Fingers and cable ends must stay out of a steering gear under a 20 mm steel plate. Cover the left half, from the front to 75 mm behind the axis; a bulkhead shields the rear.

Datum: the steering axis and the plate's underside. Left is as seen from the front, looking back. The plate's front edge is 165 mm ahead and its left edge 235 mm out. M5 threads sit at half its thickness: one in the front edge, 35 mm left, and two in the left edge, 12 mm either side of the axis. The ring gear is 306 mm across its teeth and lies 34 to 59 mm down. A 66 mm encoder pinion meshes with it, 180 mm left. Below the ring a 212 mm round neck turns with the wheel, and from 74 mm down the gearbox sweeps 156 mm radius.

The ring needs grease in service. Fit the guard last, from the side. Sixty a year.

A shallow pan in 1.5 mm DC01, laser-cut and bent, suits a cover that carries no load.

The floor has only the space between ring and gearbox, 59 to 74 mm down. Its underside is at 71 mm, which leaves 3 mm to the gearbox and 10.5 mm to the ring. A cut-out of 109 mm radius clears the turning neck by 3 mm. The floor stops 1 mm short of the centreline, so the guard slides on from the left.

Four flanges rise from the floor. The front and left ones lap the plate's edges and take the three M5 screws in 6 mm holes. The two slanting ones end 1 mm below the plate. Each flange is 1 mm shorter than its side of the floor, so neighbouring flanges do not meet.

An 8 mm hole in the front, 20 mm left and level with the middle of the teeth, admits a grease gun. The floor ends 76 mm behind the axis, and the ring's rear stays uncovered.

The part in CadQuery (millimetres):

```python
"""Left gear guard."""

import cadquery as cq

RING_Z, RING_W, RING_STEP, RING_LAND = 290, 25, 2, 212
SLEW_H = 35
SLEW_Z = RING_Z + RING_W + RING_STEP
SLEW_TOP, SLEW_PILOT, SUB_T = SLEW_Z + SLEW_H, 3, 20
SUB_Z = SLEW_TOP - SLEW_PILOT
SUB_X, SUB_FRONT, GEAR_GUARD_Z, GEAR_GUARD_T = 235, -165, 278, 1.5
UP = cq.Vector(0, 0, 1)


def inside_of(corners, t):
    """The same corners, t to the left of the way they run."""
    points, out = [cq.Vector(*c) for c in corners], []
    ways = [(b - a).normalized() for a, b in zip(points, points[1:])]
    for k, p in enumerate(points):
        a, b = ways[max(k - 1, 0)], ways[min(k, len(ways) - 1)]
        q = p + cq.Vector(-a.y - b.y, a.x + b.x) * (t / (1 + a.dot(b)))
        out.append((q.x, q.y))
    return out


def bracket(plane, floor, top, t, width):
    """A bent strip: its section lies in the plane, its width square to it."""
    return (
        cq.Workplane(plane)
        .moveTo(-t, floor)
        .lineTo(t, floor)
        .tangentArcPoint((3 * t, floor + 2 * t), relative=False)
        .lineTo(3 * t, top)
        .lineTo(2 * t, top)
        .lineTo(2 * t, floor + 2 * t)
        .tangentArcPoint((t, floor + t), relative=False)
        .lineTo(-t, floor + t)
        .close()
        .extrude(width / 2, both=True)
    )


def make_right_gear_guard():  # a pan round the pinion's mesh; z = 0 under the subframe plate
    t, floor = GEAR_GUARD_T, GEAR_GUARD_Z - SUB_Z
    rim = [(1, SUB_FRONT - t), (78, SUB_FRONT - t), (SUB_X + t, -50), (SUB_X + t, 45), (137, 80)]
    flat = inside_of(rim, 3 * t)
    level = cq.Workplane("XY", origin=(0, 0, floor))
    pan = (
        level.polyline([*flat, (1, flat[-1][1])])
        .close()
        .extrude(t)
        .cut(cq.Workplane("XY", origin=(0, 0, floor)).circle(RING_LAND / 2 + 3).extrude(t))
    )
    corners = [cq.Vector(*c) for c in flat]
    for a, b, top in zip(corners, corners[1:], (SUB_T - 2, -1) * 2):
        plane = cq.Plane((a + b) * 0.5, UP.cross(a - b), a - b)
        pan = pan.union(bracket(plane, floor, top, t, (b - a).Length - 1))

    front = cq.Workplane("XZ", origin=(0, SUB_FRONT, 0)).pushPoints([(35, SUB_T / 2)]).circle(3).extrude(t)
    side = (
        cq.Workplane("YZ", origin=(SUB_X, 0, 0))
        .pushPoints([(y, SUB_T / 2) for y in (-12, 12)])
        .circle(3)
        .extrude(t)
    )
    grease = (
        cq.Workplane("XZ", origin=(0, SUB_FRONT, 0))
        .pushPoints([(20, RING_Z + RING_W / 2 - SUB_Z)])
        .circle(4)
        .extrude(t)
    )  # for the grease gun
    return pan.cut(front).cut(side).cut(grease)


result = make_right_gear_guard().mirror("YZ")
```
